A running robot needs a left hand for its looks alone: it grips nothing, carries nothing and has no moving fingers. It closes the lower end of the forearm, an aluminium tube of 50 mm outside and 1 mm wall, and should look like a relaxed adult hand, about 150 mm from the tube's end to the fingertips. The arm swings at every stride and may brush against things, so the hand must stay on firmly and have no sharp edges. We make 20 left hands a year.

Nothing moves, so palm, fingers and wrist plug are one piece. The free-form shape and 20 pieces a year suit powder-printed PA12, left black.

The wrist is a 47.5 mm spigot, 14 mm long, which slides into the tube's 48 mm bore. A 58 mm cuff, 7 mm high, butts on the tube's end and hides the joint. Six tapping screws go in radially through the tube, into pilot holes in a wall nearly 9 mm thick.

Four fingers of three bones each curl in by 4°, 34° and 62°, with ball-shaped joints and tips, so there are no sharp ends. The longest reaches about 155 mm. The thumb lies in front. The hand is turned 12° on the spigot, as a relaxed one hangs. A bore of 30 mm, narrowing to 20 mm, runs 50 mm into the palm and takes weight out.

Two more edges need rounding. The palm ends at the knuckles in a flat face, whose bare rim would stand up to about 1 mm proud of the middle fingers on the back of the hand, so it is rounded to a radius of 1 mm. The edge of the thumb's flat root, 15.6 mm in radius, lies about level with the palm's surface and could come through it, so the root sits in a ball of 16 mm radius, like the other joints.

The model, in CadQuery:

```python
"""Left hand."""

import math
import cadquery as cq

TUBE_FIT = 0.5
PILOT_IN_NYLON = 2.3

FORE_TUBE = (50, 1)
SPIGOT = 14
CUFF = (58, 7)
PALM_ROWS = [(0, 54, 54, 2, 0), (-12, 50, 54, 2, 0), (-35, 48, 70, 2.3, -2), (-58, 40, 81, 2.8, -1), (-72, 29, 82, 3.4, -1), (-83, 15, 72, 3.4, -1)]
FINGERS = [(-30, 9.5, (33, 25, 21)), (-10, 9.2, (36, 26, 22)), (10, 9, (33, 25, 21)), (29, 8, (27, 20, 18))]  # y, radius, bones
FINGER_CURL, KNUCKLE, HAND_TURN = (4, 34, 62), (16, -76), -12
THUMB = [(-4, -16, -30, 16), (-26, -30, -65, 12.5), (-30, -34, -98, 10.5), (-24, -32, -122, 9)]


def polar(radius, angle):
    return radius * math.cos(math.radians(angle)), radius * math.sin(math.radians(angle))


def oval(z, wide, deep, fullness, y=0.0, x=0.0):
    """A level section; fullness 2 is an ellipse, 5 nearly square."""
    bulge = lambda v: math.copysign(abs(v) ** (2 / fullness), v)
    points = [cq.Vector(x + wide / 2 * bulge(c), y + deep / 2 * bulge(s), z) for c, s in (polar(1, 15 * k + 7.5) for k in range(24))]
    return cq.Wire.assembleEdges([cq.Edge.makeSpline(points, periodic=True, parameters=list(range(25)))])


def spin(corners):
    """Revolves a profile of (radius, z) about the z axis."""
    return cq.Workplane("XZ").polyline(corners).close().revolve(360, (0, 0), (0, 1))


def digit(hand, joints):
    """Adds a finger through knuckles (x, y, z, radius)."""
    for a, b in zip(joints, joints[1:]):
        start, end = cq.Vector(*a[:3]), cq.Vector(*b[:3])
        run = end - start
        bone = spin([(0, 0), (a[3] - 0.4, 0), (b[3] - 0.4, run.Length), (0, run.Length)])
        hand = hand.union(bone.val().moved(cq.Location(cq.Plane(start, None, run))))
        hand = hand.union(cq.Workplane(cq.Plane(end, None, run)).sphere(b[3]))
    return hand


palm = cq.Solid.makeLoft([oval(*row, KNUCKLE[0] * (row[0] / KNUCKLE[1]) ** 2) for row in PALM_ROWS])
hand = cq.Workplane(obj=palm).faces("<Z").edges().fillet(1)  # the palm's rim stands proud of the middle fingers

for y, r, bones in FINGERS:
    joints = [(KNUCKLE[0] - 6, 0.9 * y, KNUCKLE[1] + 18, r), (KNUCKLE[0] + 1, y, KNUCKLE[1] - 4, r)]
    for k, (bone, curl) in enumerate(zip(bones, FINGER_CURL)):
        down, inward = polar(bone, curl)
        joints.append((joints[-1][0] - inward, y, joints[-1][2] - down, r - 0.6 * (k + 1)))
    hand = digit(hand, joints)

hand = hand.union(cq.Workplane("XY").sphere(THUMB[0][3]).translate(THUMB[0][:3]))  # covers the edge of the thumb's flat root
hand = digit(hand, THUMB)

cuff = (
    cq.Workplane("XY")
    .circle(CUFF[0] / 2)
    .extrude(-CUFF[1])
    .faces(">Z").edges().chamfer(1.5)
    .faces("<Z").edges().chamfer(1)
)
spigot = (
    cq.Workplane("XY")
    .circle((FORE_TUBE[0] - TUBE_FIT) / 2 - FORE_TUBE[1])
    .extrude(SPIGOT)
    .faces(">Z").edges().chamfer(1)
)
hand = hand.union(cuff).union(spigot)
hand = hand.cut(spin([(0, SPIGOT), (15, SPIGOT), (15, -20), (10, -50), (0, -50)]))

# pilot holes for the wrist screws
pilot = cq.Workplane("YZ", origin=(0, 0, SPIGOT / 2)).circle(PILOT_IN_NYLON / 2).extrude(FORE_TUBE[0] / 2)
for k in range(6):
    hand = hand.cut(pilot.rotate((0, 0, 0), (0, 0, 1), 60 * k - HAND_TURN))

result = hand
```
